This cap closes the top of an outrunner's rotor and drives the propeller. Datum: the shoulder where the steel rotor ring seats; heights in mm.

- Ring: 18.8 outside, 16.8 bore, bonded on from below.
- Twelve magnets, 2.8 wide, are bonded inside the ring with their tops at −1.5. They must be evenly spaced.
- Shaft: 2.02 in diameter, pressed in, with a collar whose top is at +0.3.
- Propeller: its 9 mm hub sits at +3.2. Two M2 screws, 5 apart, reach 2.4 down.
- Fixed parts inside: a bearing flange, 6.2 across, level with the datum; coils up to −0.7; a stator 14 across, up to −1.6.

Peak torque is 35 mN·m, thrust 3.7 N, and the speed without load 41,800 rpm. The coils are cooled only by air through the rotor. Plan for 6,000 a year.

At 41,800 rpm the ring, the shaft and the propeller must share one axis, so the cap is turned, with the crown, the ring's spigot and the shaft bore cut in one chucking. It is 7075-T6, which is light and gives strong threads.

The spigot is 16.76 mm across, leaving 0.04 mm for the bond in the ring. Below it a comb continues for 0.8 mm, with twelve slots 2.9 mm wide that space the magnets while their glue sets. Its 15.2 mm bore clears the stator by 0.6 mm all round. The underside is hollowed to +0.3 mm, which lets the hub land on the shaft's collar and clears the fixed bearing flange.

The 8.4 mm hub carries the two M2 threads. The peak torque loads each screw with 35 / 5 = 7 N. Only 0.5 mm of metal stays between thread and shaft bore, which the standard hole spacing forces.

Five forked spokes join hub and rim, and the windows between them let air through to the coils. The forks open through the rim, and they and the windows are cut down to −0.1 mm, just past the ring's shoulder. Forks that stopped at +0.1 mm would leave the shoulder in five places as a foil 0.1 mm thick and 1 mm wide that milling can tear or bend. The ring still seats on more than half of the shoulder.

CAD program (FreeCAD, mm):

```python
"""Bell cap. Its origin is the shoulder that the rotor ring sits against."""

import FreeCAD as App
import Part
from FreeCAD import Vector
from math import radians, sin, tan

SIDES = (1, -1)
M2 = 2
POLES = 12
MAGNET_SLOT = 2.9
COMB_H = 0.8
BELL_D = 18.8
RING_BORE = 16.8  # the ring's wall carries the magnets' flux from pole to pole
CAP_H, CAP_HUB_D, CAP_RIM_H, CAP_CROWN, SPIGOT_H, SPIGOT_BORE, CAP_HOLLOW = 3.2, 8.4, 0.5, (8.4, 1.6), 1.5, 15.2, 0.3
SPOKES, SPOKE_HOLE_D, SPOKE_HOLE_AT = 5, 1.6, 5.9
CAP_WINDOW = [(4.3, -1.3, 0.8), (6.5, -3.2, 0.8), (8, -1.5, 1.5), (8, 1.5, 1.5), (6.5, 3.2, 0.8), (4.3, 1.3, 0.8)]
CAP_FORK = [(7.1, 0, 0.8), (10.6, -4.4, 0.8), (10.6, 4.4, 0.8)]
LEAD_IN = 0.3
SHAFT_D = 2
GLUE = 0.04
PROP_SCREW_PITCH = 5


def both(*points):
    """The points with their mirror images across the centre line."""
    return [(side * x, y) for x, y in points for side in SIDES]


def outline(corners, z=0):
    """A face through corners (x, y, radius)."""
    points = [Vector(x, y, z) for x, y, _ in corners]
    arcs = []
    for i, (point, corner) in enumerate(zip(points, corners)):
        radius = corner[2]
        back = (points[i - 1] - point).normalize()
        ahead = (points[(i + 1) % len(points)] - point).normalize()
        half = back.getAngle(ahead) / 2
        inward = (back + ahead).normalize()
        reach = radius / tan(half)
        middle = point + inward * (radius / sin(half) - radius)
        arcs.append((point + back * reach, middle, point + ahead * reach))
    edges = []
    for i, (start, middle, end) in enumerate(arcs):
        edges.append(Part.Arc(start, middle, end).toShape())
        edges.append(Part.LineSegment(end, arcs[(i + 1) % len(arcs)][0]).toShape())
    return Part.Face(Part.Wire(edges))


def profile(points):
    """A straight-sided face on XZ, the half section of a turned piece."""
    corners = [Vector(x, 0, z) for x, z in points]
    return Part.Face(Part.makePolygon(corners + corners[:1]))


def polar(shape, count, start=0):
    """Copies of the shape, evenly spaced around the Z axis."""
    return [shape.rotated(Vector(0, 0, 0), Vector(0, 0, 1), start + i * 360 / count) for i in range(count)]


PROP_HOLES = both((PROP_SCREW_PITCH / 2, 0))
LEAD_IN_R = LEAD_IN * tan(radians(30))  # the shaft bore's lead-in is a cone of 60 degrees
SKIRT_H = SPIGOT_H + COMB_H
CAP_SECTION = [(SHAFT_D / 2, CAP_HOLLOW + LEAD_IN), (SHAFT_D / 2 + LEAD_IN_R, CAP_HOLLOW), (SPIGOT_BORE / 2, CAP_HOLLOW), (SPIGOT_BORE / 2, -SKIRT_H),
               ((RING_BORE - GLUE) / 2 - LEAD_IN, -SKIRT_H), ((RING_BORE - GLUE) / 2, LEAD_IN - SKIRT_H), ((RING_BORE - GLUE) / 2, 0), (BELL_D / 2, 0), (BELL_D / 2, CAP_RIM_H),
               CAP_CROWN, (CAP_HUB_D / 2, CAP_H), (SHAFT_D / 2, CAP_H)]

cap = profile(CAP_SECTION).revolve(Vector(0, 0, 0), Vector(0, 0, 1), 360)

bottom = -0.1  # from below the shoulder, so that the forks leave no foil there
height = CAP_H + 0.2
window = outline(CAP_WINDOW, bottom).extrude(Vector(0, 0, height))
fork = outline(CAP_FORK, bottom).extrude(Vector(0, 0, height))
spoke_hole = Part.makeCylinder(SPOKE_HOLE_D / 2, height, Vector(SPOKE_HOLE_AT, 0, bottom))
cuts = polar(window, SPOKES, 180 / SPOKES) + polar(fork, SPOKES) + polar(spoke_hole, SPOKES)
cuts += [Part.makeCylinder(M2 / 2, height, Vector(x, y, bottom)) for x, y in PROP_HOLES]
cap = cap.cut(cuts)

# a comb of twelve teeth spaces the magnets
slot = Part.makeBox(2, MAGNET_SLOT, COMB_H, Vector(SPIGOT_BORE / 2 - 1, -MAGNET_SLOT / 2, -SKIRT_H))
cap = cap.cut(polar(slot, POLES))

result = cap.removeSplitter()
Part.show(result)
```
